On the crown of a toy kitten's head, one dark oval serves as the window for a 38 kHz infrared receiver and as the place to stroke. Take its centre as datum, with Y to the back and Z outward.

The head's window measures 25.1 × 40.9 mm at Z −2.6, long way along Y, and opens outward by 3.6° a side. The front shell has a seat under its edge at Z −2.6, with 1.7 mm of room round the window. The rear shell begins at Y 10.8 and has no seat. The receiver's lens, 2 mm in radius, sits at Y −11.7, Z −1.6 and looks forward. Its housing, 5 mm wide, reaches higher, to Z 0.8 at Y −11.3. A brass touch plate, 25 × 13 × 0.3 mm, is glued to the panel's back at Y 4.5, Z −3.8. Children will press it and drop the toy; 100,000 are needed yearly.

The panel must pass infrared, hide what lies behind it and survive falls, so it is moulded in dark blue polycarbonate. Its outside is a dome of 45 mm radius that follows the crown and rises 4.9 mm. The inside is hollow, with a wall of 1.5 mm in the dome and 1.4 mm at the sides. This leaves about 1.2 mm over the receiver's lens, 0.95 mm over its housing, and a thin, even wall in front of it.

A flange, 1.5 mm wide and 1.2 mm thick, is glued under the front shell's seat, so the panel cannot be pulled out. Against a press only the glue holds it, on about 100 mm²: 100 N over the touch plate puts roughly 1 MPa on it on average, and 3 MPa at the flange's back ends. The glued joint must be tried under such a press. The flange ends at Y 9.3, short of the rear shell, which can then close over the panel's back end.

The touch plate bridges the rim at the back. It is simple to glue there, but lies about 8.5 mm under the finger, so the touch needs a sensitive input. The gate sits on a 0.5 mm flat at the flange's front tip, where its stub stays out of sight and clear of the seat.

The part in CadQuery (millimetres):

```python
"""Panel. Infrared window and touch pad; the tips of its oval lie on Z = 0."""

import math
import cadquery as cq

DRAFT = 0.6
GATE_FLAT = 0.5  # taken off a flange at its gate, so that the vestige stays clear of the seat
PANEL = (12.5, 20.4)
PANEL_CROWN = 45
PANEL_SEAT = -2.6
PANEL_FLANGE = 1.5


def slope(angle):
    return math.tan(math.radians(angle))


def oval(grow, z0, z1, draft=1):
    """The panel's outline, grown by so much at z0, that widens toward z1 by the draft."""
    widen = abs(z1 - z0) * slope(draft)
    return (
        cq.Workplane("XY", origin=(0, 0, z0))
        .ellipse(*(half + grow for half in PANEL))
        .workplane(offset=z1 - z0)
        .ellipse(*(half + grow + widen for half in PANEL))
        .loft()
    )


def panel_crown(inset):
    return (
        cq.Workplane("XY")
        .sphere(PANEL_CROWN - inset)
        .rotate((0, 0, 0), (0, 1, 0), 90)
        .translate((0, 0, -math.sqrt(PANEL_CROWN**2 - PANEL[1] ** 2)))
    )


foot = PANEL_SEAT - 1.2

# the flange ends short of the head's seam
flange = oval(PANEL_FLANGE, foot, PANEL_SEAT, -1).cut(
    cq.Workplane("XY", origin=(0, 29.3, -9)).box(40, 40, 9, centered=(True, True, False))
)

grow = 2 * abs(foot) * slope(DRAFT)
gate = (
    cq.Workplane("XY", origin=(0, GATE_FLAT - PANEL[1] - PANEL_FLANGE - 2, 0))
    .rect(20 + grow, 4 + grow)
    .extrude(foot, taper=DRAFT)
)

panel = (
    oval(0, foot, 9, -1)
    .intersect(panel_crown(0))
    .union(flange)
    .cut(gate)
    .cut(oval(-1.4, PANEL_SEAT - 2, 9, -1).intersect(panel_crown(1.5)))
)

result = panel
```
